- The floating middle piece between a motor shaft and its encoder spindle. It passes on the angle without backlash, while the two axes may be 0.3 mm apart.
- Two steel hubs face each other, 5 mm apart. Each has two opposite lugs, 5 mm wide and 4 mm long, from 6 to 13 mm radius. One hub's lugs stand square to the other's.
- Torque: about 0.02 N m when the motor accelerates hardest; 3,000 r/min at most.
- It turns inside a 32 mm bore.
- The encoder is pushed on blind, so lugs and slider must find each other.
- Up to 100 °C, greased. 20,000 a year.

Four notches take the lugs, and each reaches 0.5 mm farther in than its lug's inner end, to leave room for the offset between the axes. The corner at each rigid flank has only 0.1 mm radius, which leaves 0.4 mm of that room free. A 0.5 mm radius would take up all of it: with the axes 0.3 mm apart, a lug's square edge would climb the corner by 0.5 − √(0.5² − 0.3²) = 0.1 mm, which would turn the hub by about 0.1 / (5.7 + 13) rad, or 0.3°. The flank's chamfers start at the notch's inner end, 5.5 mm from the axis, so that they also guide a lug that comes in off centre. The corner at the finger's root, which bends, has 0.5 mm.

Clearance would mean backlash, so each notch has one rigid flank and one spring finger. The finger is 1.3 mm thick, and its flat pad stands 0.2 mm into the lug's place. Bent by that, it presses with an estimated 4 N, at about 1% strain. The two fingers on a hub press its lugs the same way, so the hub can only tilt about a lug's outer end, at 13 mm radius. That takes 2 × 4 × 13 = 104 N mm, well above the 20 N mm asked.

PPSU is chosen for its stiffness at 100 °C. Whether the fingers keep their force over years is to be tested.

The disc is 28 mm across and 4 mm thick, so it floats 0.5 mm from each hub. One quadrant is open between two fingers, and the others are cored to 1.4 mm walls for even moulding. Chamfers on the rigid flanks and ramps on the pads guide the lugs in from either face.

The model, in build123d:

```python
"""Coupling slider. Beside each notch a spring finger presses the lug against the rigid flank, so that the coupling has no backlash."""

from build123d import *

LUG_W = 5
LUG_FROM = 6
LUG_LEAD_IN = 0.6
SLIDER_D, SLIDER_T, SLIDER_BORE, SLIDER_WALL, SLIDER_FLOAT, SLIDER_PLAY = 28, 4, 6, 1.4, 0.5, 0.04
FINGER_T, FINGER_GAP, FINGER_SLIT, FINGER_PAD, FINGER_PRELOAD = 1.3, 0.3, 1.2, (11.6, 2.4, 2.2), 0.2  # the slider's springs
FLANK_R = 0.1  # the notch's corner at the rigid flank; a larger one would lift the lug when the axes are apart
SLIDER_TURN = 135  # puts the slider's rigid lobe along +x

flank, back, middle = (LUG_W + SLIDER_PLAY) / 2, LUG_W / 2 + FINGER_GAP + FINGER_T, LUG_FROM - SLIDER_FLOAT + SLIDER_D / 2
notches, plane = [(turn, way) for turn in (0, -90) for way in (1, -1)], Plane.XY.rotated((0, 0, SLIDER_TURN))
with BuildSketch() as notch:  # the rigid flank below, the finger above
    Rectangle(SLIDER_D, back - FINGER_T + flank)
    fillet(notch.vertices().group_by(Axis.Y)[0], FLANK_R)
    fillet(notch.vertices().group_by(Axis.Y)[-1], 0.5)
with BuildPart(plane) as slider:
    with BuildSketch(plane):
        Circle(SLIDER_D / 2)
        Circle(SLIDER_BORE / 2, mode=Mode.SUBTRACT)
        for turn, way in notches:
            with Locations(Rot(Z=turn) * Pos(way * middle, (back - FINGER_T - flank) / 2)):
                add(notch.sketch, mode=Mode.SUBTRACT)
            with Locations(Rot(Z=turn) * Pos(way * middle, back + FINGER_SLIT / 2)):
                RectangleRounded(SLIDER_D, FINGER_SLIT, 0.5, mode=Mode.SUBTRACT)
        with Locations((back + SLIDER_D / 2, back + SLIDER_D / 2)):
            RectangleRounded(SLIDER_D, SLIDER_D, 0.5, mode=Mode.SUBTRACT)
    extrude(amount=SLIDER_T)
    with BuildSketch(plane) as lobes:  # cored to an even wall
        near, far = flank + SLIDER_WALL, back + FINGER_SLIT + SLIDER_WALL
        with Locations((-near, -near)):
            Rectangle(SLIDER_D, SLIDER_D, align=(Align.MAX, Align.MAX))
        with Locations((-near, far)):
            Rectangle(SLIDER_D, SLIDER_D, align=(Align.MAX, Align.MIN))
        with Locations((far, -near)):
            Rectangle(SLIDER_D, SLIDER_D, align=(Align.MIN, Align.MAX))
        Circle(SLIDER_D / 2 - SLIDER_WALL, mode=Mode.INTERSECT)
        fillet(lobes.vertices(), 0.6)
    extrude(amount=SLIDER_T, mode=Mode.SUBTRACT)
    (at, length, height), face, crest = FINGER_PAD, LUG_W / 2 + FINGER_GAP, LUG_W / 2 - FINGER_PRELOAD
    ramp = (SLIDER_T - height) / 2
    for turn, way in notches:
        across = Plane.YZ.rotated((0, 0, SLIDER_TURN + turn))
        with BuildSketch(across.offset(way * at)):  # the finger's flat pad, with a ramp to each face
            with BuildLine():
                Polyline((face, 0), (crest, ramp), (crest, SLIDER_T - ramp), (face, SLIDER_T), close=True)
            make_face()
        extrude(amount=length / 2, both=True)
        with BuildSketch(across.offset(way * (LUG_FROM - SLIDER_FLOAT))):  # lead-ins of the rigid flank, from the notch's inner end and across its corner
            with Locations((-flank / 2, 0), (-flank / 2, SLIDER_T)):
                RegularPolygon(flank / 2 + LUG_LEAD_IN, 4)
        extrude(amount=way * SLIDER_D / 2, mode=Mode.SUBTRACT)

result = slider.part
```
